A crucible 30 mm across must be heated to 1,000 °C in vacuum with about 200 W from a 40 V, 8 A DC supply, and with little magnetic field. The heating element is held by seven insulating rings, stacked over 113.6 mm, each with 24 holes of 1 mm at 17 mm radius, every 15°. Measured from the first ring's rear face, its two ends meet 2 mm lead pins whose tips lie 4 mm behind, at 17.2 mm radius and 12° either side of one radial line midway between two holes; the furnace's earthed crown lies 120.6 mm ahead. Three earthed rods at 19.8 mm radius, 60°, 180° and 300° from that radial line, carry the rings between earthed spacers 2.8 mm across; rings and spacers can each shift 0.1 mm on the rods. The element may reach 1,300 °C, must be free to grow and has to stay 1 mm off earthed metal. One goes in each cell, so 60 a year, at 1e-10 mbar.

To draw 200 W from this supply, the hot resistance must lie between 200 / 8² = 3.1 ohm and 40² / 200 = 8 ohm. I bend the element from annealed tantalum wire, 0.7 mm thick, as it is threaded through the rings.

It makes 24 runs, 2.98 m in all. Cold, that is 1.35e-7 × 2.98 / 3.85e-7 = about 1.05 ohm. Hot I expect about 5.4 ohm, or 33 V and 6.1 A, to be tested. Wire of 0.5 mm would have twice the resistance and pass the 8 ohm limit.

Hairpins make neighbouring runs carry opposite currents, so their fields largely cancel. A helix would add them up.

Each bend begins 1.5 mm outside the end ring. A run grows about 6.6e-6 × 120 × 1,280 = 1.0 mm, and the front bends start 3 mm from the crown, so they stay clear.

Three rear bends pass the earthed spacers. Straight back, they would be 19.8 - 1.4 - 16.85 - 0.35 = 1.2 mm off, but play of 0.15 mm in the wire's holes and 0.1 mm each in rings and spacers could leave 0.85 mm, which is 0.15 mm too little. So these three lean 12° inward, toward the furnace's axis. That moves their crests 0.5 mm, to 1.7 mm off, and leaves at least 1.3 mm with all the play.

The first and last runs are neighbours. Both end 10 mm behind the first ring and lie along the lead pins for 6 mm, enough for spot welds.

CAD program (FreeCAD, mm):

```python
"""Filament."""

import FreeCAD as App
import Part
from FreeCAD import Vector
from math import cos, radians, sin

POWER_ANGLE = 105
JACKET_AT = 114
RIM, SPIGOT, LINER_SPIGOT = 2.5, 2.5, 2
COLLAR = 2
REAR_T = RIM + SPIGOT + COLLAR + LINER_SPIGOT
FOIL = 0.125
STEP_TOPS = (2, 8, 10, 12)
BASE_AT, BASE_T = JACKET_AT + REAR_T, STEP_TOPS[-1]
STACK_AT = BASE_AT + BASE_T
WIRE_D = 0.7
WIRE_R = 17
RUNS = 24
WIRE_FREE = 1.5
TAIL = 10
LEANING, LEAN = (3, 11, 19), 12  # the rear bends that pass earthed spacers, and their angle toward the axis
RINGS = 7
DISCS = 3
PBN = 0.8
SPACER_L = 18
FIRST_RUN = POWER_ANGLE + 180 / RUNS
LAYERS = [FOIL] * DISCS + [PBN] * RINGS
LAYERS_AT = [STACK_AT + SPACER_L * (i + 1) + sum(LAYERS[:i]) for i in range(len(LAYERS))]
HEATER_AT = LAYERS_AT[DISCS]
HEATER_L = LAYERS_AT[-1] + PBN - HEATER_AT


def polar(r, *angles):
    return [Vector(r * cos(radians(a)), r * sin(radians(a)), 0) for a in angles]


def circle(r, count, start=0):
    return polar(r, *[start + 360 * i / count for i in range(count)])


def leaning_bend(start, end, r, angle):
    """A rear bend that leans toward the axis, with a short arc at either end so that the wire has no kink."""
    def shift(inward, back):
        return polar(-inward, angle)[0] - Vector(0, 0, back)

    half, full = [shift(r * (1 - cos(radians(a))), r * sin(radians(a))) for a in (LEAN / 2, LEAN)]
    crest = (start + end) * 0.5 + full + shift(r * sin(radians(LEAN)), r * cos(radians(LEAN)))
    arcs = [(start, start + half, start + full), (start + full, crest, end + full), (end + full, end + half, end)]
    return [Part.Arc(*points).toShape() for points in arcs]


def filament_path():
    runs = circle(WIRE_R, RUNS, FIRST_RUN)
    turns = [-TAIL] + [-WIRE_FREE if i % 2 else HEATER_L + WIRE_FREE for i in range(RUNS - 1)] + [-TAIL]
    edges = []
    for i, foot in enumerate(runs):
        start = foot + Vector(0, 0, turns[i])
        end = foot + Vector(0, 0, turns[i + 1])
        edges.append(Part.LineSegment(start, end).toShape())
        if i < RUNS - 1:
            following = runs[i + 1] + Vector(0, 0, turns[i + 1])
            bend_r = (following - end).Length / 2
            if i in LEANING:
                edges += leaning_bend(end, following, bend_r, FIRST_RUN + 360 * (i + 0.5) / RUNS)
            else:
                crest = (end + following) * 0.5 + Vector(0, 0, -bend_r if i % 2 else bend_r)
                edges.append(Part.Arc(end, crest, following).toShape())
    return Part.Wire(edges)


path = filament_path()
d = WIRE_D

foot = polar(WIRE_R, FIRST_RUN)[0] + Vector(0, 0, -TAIL)
profile = Part.Wire([Part.Circle(foot, Vector(0, 0, 1), d / 2).toShape()])

result = path.makePipeShell([profile], True, False)
Part.show(result)
```
